Job: protect the belt on one side of a robot's forearm, and the motor's end and cables on the other, from spatter and knocks.

Both sides offer the same flat face. Measured from the centre of its rear end, x forward:
- The face is an oval of 61 mm radius about x = 0 and x = 168.
- M4 threads at (13, ±53), (159, ±53) and (221, 0).
- On the belt side, pulleys at x = 3 and 168 reach 14 mm above the face and 20 mm from their centres.
- On the other, the 38 mm square motor stands 10 mm out at x = 3, and cables reach 13 mm.
- The torch cable swings close by, so keep within 30 mm of the face and leave nothing for it to catch on.
- Fitters take these off to set the belt.

800 a year in all.

Both sides have the same face, and the tallest thing under either is 14 mm. So one symmetrical cover does for both, and 800 a year share one pattern.

I cast it in A356. Spatter doesn't burn through 4 mm of aluminium, as it would through a moulded plastic lid. A pressed sheet cover would be lighter, but its oval draw needs a tool that this volume hardly repays.

The cover is 290 by 122 mm and 20 mm high. With a 4 mm roof there are 16 mm inside, 2 mm above the pulleys. Its sides slope in and the crown is well rounded, so a cable slides over it and the pattern draws.

Five solid bosses, about 17 mm across, carry the screws. Each has a 10 mm counterbore down to 6 mm above the face, which sinks the M4 head out of the cable's way. Rim and bosses are faced in one cut.

CAD program (FreeCAD, mm):

```python
"""Oval cover."""

import math
import FreeCAD as App
import Part
from FreeCAD import Vector

FOREARM = 575  # from the elbow's axis to the wrist's, along the forearm
CLEARANCE = {3: 3.4, 4: 4.5, 5: 5.5, 6: 6.6, 8: 9, 10: 11, 16: 18}
DRAFT = 1.5


def grid(us, vs):
    return [(u, v) for u in us for v in vs]


def rounded(points):
    """Edges through points (u, v) or (u, v, radius), on the YZ plane."""
    marks = []
    for k, point in enumerate(points):
        at = Vector(0, *point[:2])
        if len(point) < 3:
            marks.append((at, at, None))
            continue
        back, on = ((Vector(0, *points[(k + step) % len(points)][:2]) - at).normalize() for step in (-1, 1))
        half = back.getAngle(on) / 2
        reach = point[2] / math.tan(half)
        middle = at + (back + on).normalize() * (point[2] / math.sin(half) - point[2])
        marks.append((at + back * reach, at + on * reach, middle))
    edges = []
    for k, (start, end, middle) in enumerate(marks):
        if middle:
            edges.append(Part.Arc(start, middle, end).toShape())
        following = marks[(k + 1) % len(marks)][0]
        if (following - end).Length > 1e-5:
            edges.append(Part.LineSegment(end, following).toShape())
    return edges


def shape(points):
    return Part.Face(Part.Wire(rounded(points)))


def boss(d, start, end, about=(0, 0)):
    """A round cast boss, d across at its end, which is the lower one."""
    height = start - end
    return Part.makeCone(d / 2, d / 2 + height * math.tan(math.radians(2 * DRAFT)), height, Vector(*about, end))


OVAL_X = 407
OVAL_R = 61
COVER_HEIGHT, COVER_WALL, COVER_SEAT = 20, 4, 6
COVER_SPOTS = [*grid((420, 566), (-53, 53)), (FOREARM + 53, 0)]


def oval(profile):
    """A profile of (radius, height), swept round both ends of the oval and along its sides."""
    half = shape(profile)
    both = shape([*profile[1:-1], *[(-p[0], *p[1:]) for p in profile[-2:0:-1]]])
    length = FOREARM - OVAL_X
    near = half.revolve(Vector(0, 0, 0), Vector(0, 0, 1), 180)
    far = near.copy()
    far.Placement = App.Placement(Vector(length, 0, 0), App.Rotation(Vector(0, 0, 1), 180))
    return near.multiFuse([both.extrude(Vector(length, 0, 0)), far]).removeSplitter()


OVAL_SPOTS = [(x - OVAL_X, z) for x, z in COVER_SPOTS]
OVAL_HOLES = [Part.makeCylinder(CLEARANCE[4] / 2, COVER_SEAT + 2, Vector(*spot, -1)) for spot in OVAL_SPOTS]
OVAL_SEATS = [Part.makeCylinder(10 / 2, COVER_HEIGHT + 1 - COVER_SEAT, Vector(*spot, COVER_SEAT)) for spot in OVAL_SPOTS]


def oval_cover_body():
    return oval([(0, -2), (OVAL_R, -2), (OVAL_R - 0.3, 4, 1.2), (OVAL_R - 3, 4.5, 1.2), (OVAL_R - 5.3, 13, 9), (43.5, COVER_HEIGHT, 12), (0, COVER_HEIGHT)])


def oval_cover_room():
    room = oval([(0, -3), (OVAL_R - 6, -3), (OVAL_R - 9, 10, 6), (42, COVER_HEIGHT - COVER_WALL, 8), (0, COVER_HEIGHT - COVER_WALL)])
    for spot in OVAL_SPOTS:
        room = room.cut(boss(16, COVER_HEIGHT, -6, about=spot))
    return room


cover = oval_cover_body().cut(oval_cover_room())
cover = cover.cut(Part.makeBox(400, 200, 10, Vector(-100, -100, -10)))
for tool in OVAL_SEATS + OVAL_HOLES:
    cover = cover.cut(tool)

result = cover.removeSplitter()
Part.show(result)
```
